- A stub axle that carries one driven wheel of a small robot and turns it from a gearmotor's shaft.
- All lengths are measured outward from the side wall's outer face, along the axle.
- Motor shaft: 8 diameter with a flat (7 over the flat) from 1.1 to the shaft's end at 13.1. It comes through a 20 hole in the wall.
- Bearing 6802 (15 x 24 x 5), free to float in a 24 bore that ends at 14.5.
- Lip seal for a 15 shaft, from 14.5 to 19.5. The housing ends at 20.
- Wheel: 12 mm hexagon socket, its clamping face at 34, held by an axial M4 screw that enters 7. The wheel's middle is at 24.5.
- Torque 1 N m steady, 2 N m peak, up to 60 rpm; up to 70 N on the wheel.
- Dust and grit outside the seal.
- 800 a year.

One axis joins shaft, bearing, seal and wheel, so the hub is turned from 11SMnPb30 bar, and only the hexagon is milled. At 800 a year, free-cutting steel saves machine time. Zinc protects the exposed end.

The 8 mm bore is 12.6 mm deep, and the shaft's end in it sets the hub's position. An 18 mm collar turns inside the housing's 24 mm bore and has the metal for an M4 set screw on the shaft's flat.

The bearing sits against a 17 mm shoulder, low enough to touch only the inner ring. The journal is 14.98 mm, which leaves 0.02 mm for retaining compound, and runs on under the seal. A short cone then leads down to the hexagon, so bearing and seal slide on without catching. The hexagon is 8 mm long. The M4 thread in its end is 9 mm deep and stops 12 mm short of the shaft's bore.

The part in CadQuery (millimetres):

```python
"""Hex hub. Stub axle: it takes the motor's shaft, runs in the housing's bearing and ends in the wheel's hexagon.

z = 0 is the hub's inner end, HUB_OFF (0.5) outside the side wall's outer face; z points outward.
AXLE_OUT counts from the wall's inner face; HEAVY is the wall's thickness.
"""

import cadquery as cq

HEAVY = 1.9
BOND = 0.02  # play of a bearing that is set in retaining compound
EDGE = 0.5  # lead-in chamfer
AXLE_D = 8
AXLE_OUT = 15
AXLE_BEARING = (15, 24, 5)
HEX_AF, HEX_L = 12, 8  # standard 12 mm wheel hex
HUB_OFF, HUB_L, HUB_THREAD, HUB_SCREW_Z = 0.5, 33.5, 9, 4
COLLAR_D, COLLAR_L, SHOULDER_D, SHOULDER_Z, HUB_LEAD = 18, 8, 17, 8.5, 1.2
JOURNAL_D, HEX_BLANK = AXLE_BEARING[0] - BOND, HEX_AF + 2
HUB_BORE_L = AXLE_OUT - HEAVY - HUB_OFF  # the shaft's end sets the hub's place

flats = HUB_L - HEX_L
hub = (
    cq.Workplane("XZ")
    .polyline([
        (0, 0), (COLLAR_D / 2 - EDGE, 0), (COLLAR_D / 2, EDGE), (COLLAR_D / 2, COLLAR_L),
        (SHOULDER_D / 2, SHOULDER_Z), (JOURNAL_D / 2, SHOULDER_Z),
        (JOURNAL_D / 2, flats - HUB_LEAD), (HEX_BLANK / 2, flats), (HEX_BLANK / 2, HUB_L - 1),
        (HEX_AF / 2, HUB_L), (0, HUB_L),
    ])
    .close()
    .revolve(360, (0, 0), (0, 1))
)
around_hex = (
    cq.Workplane("XY", origin=(0, 0, flats))
    .circle(COLLAR_D)
    .polygon(6, HEX_AF, circumscribed=True)
    .extrude(HEX_L)
)
hub = hub.cut(around_hex)

bore = cq.Workplane("XY").circle(AXLE_D / 2).extrude(HUB_BORE_L)
hub = hub.cut(bore).faces("<Z").edges(cq.selectors.RadiusNthSelector(0)).chamfer(EDGE)

wheel_screw = cq.Workplane("XY", origin=(0, 0, HUB_L)).circle(2).extrude(-HUB_THREAD)  # M4, the wheel's screw
set_screw = cq.Workplane("YZ", origin=(0, 0, HUB_SCREW_Z)).circle(2).extrude(COLLAR_D)  # M4, the set screw

result = hub.cut(wheel_screw).cut(set_screw)
```
